Two opposed 6 mm steel balls, sprung inward against a ridged bush of 13.8 mm diameter, need a guide that lets them move only radially, with their centres travelling between 8.8 and 9.9 mm from the bush's axis. The guide sits in an aluminium cover's round pocket, 23 mm H7 and 9.5 mm deep, with the balls' line 4 mm from the pocket's floor; the ridge pushes the balls along the axis with about 72 N in all, and the guide must not shift. It also centres the next housing, which has a 23.1 mm recess 1.7 mm deep on the pocket's open side. The inside is greased, and 4,000 are made a year.

A plain ring does both jobs. Turned from brass C360, it gives the steel balls a smooth reamed guide and needs no further treatment.

The outside is 23.06 mm h7, which makes it 0.018 to 0.06 mm tight in the H7 pocket; the press fit holds it against the balls' push without a screw. Lead-ins at both ends, 0.6 mm long and 0.3 mm deep, start it straight.

At 11 mm long it stands 1.5 mm out of the pocket, enough to centre the next housing without touching the bottom of its 1.7 mm recess.

The 15 mm bore clears the bush by 0.6 mm all round. The wall then runs from 7.5 to 11.5 mm from the axis, so the balls' centres stay inside it over their whole travel. One 6.1 mm hole, drilled and reamed straight across 4 mm from the end, guides both balls in line.

The part in CadQuery (millimetres):

```python
"""Ball holder. The end on the pocket's floor is z = 0."""

import cadquery as cq

FRONT_L = 11
POCKET_DEPTH = 9.5
HOLDER_D, HOLDER_L, HOLDER_BORE = 23.06, 11, 15  # pressed into the front cover, down to the pocket's floor
HOLDER_CHAMFER, HOLDER_LEAD = 0.3, 0.6  # across and along
BALL_HOLE = 6.1
BALL_AT = POCKET_DEPTH - FRONT_L / 2  # along the holder, from the pocket's floor

holder = (
    cq.Workplane("XZ")
    .polyline([
        (HOLDER_BORE / 2, 0),
        (HOLDER_D / 2 - HOLDER_CHAMFER, 0),
        (HOLDER_D / 2, HOLDER_LEAD),
        (HOLDER_D / 2, HOLDER_L - HOLDER_LEAD),
        (HOLDER_D / 2 - HOLDER_CHAMFER, HOLDER_L),
        (HOLDER_BORE / 2, HOLDER_L),
    ])
    .close()
    .revolve(360, (0, 0), (0, 1))
)
ball_hole = (
    cq.Workplane("YZ", origin=(0, 0, BALL_AT))
    .circle(BALL_HOLE / 2)
    .extrude(HOLDER_D, both=True)
)

result = holder.cut(ball_hole)
```
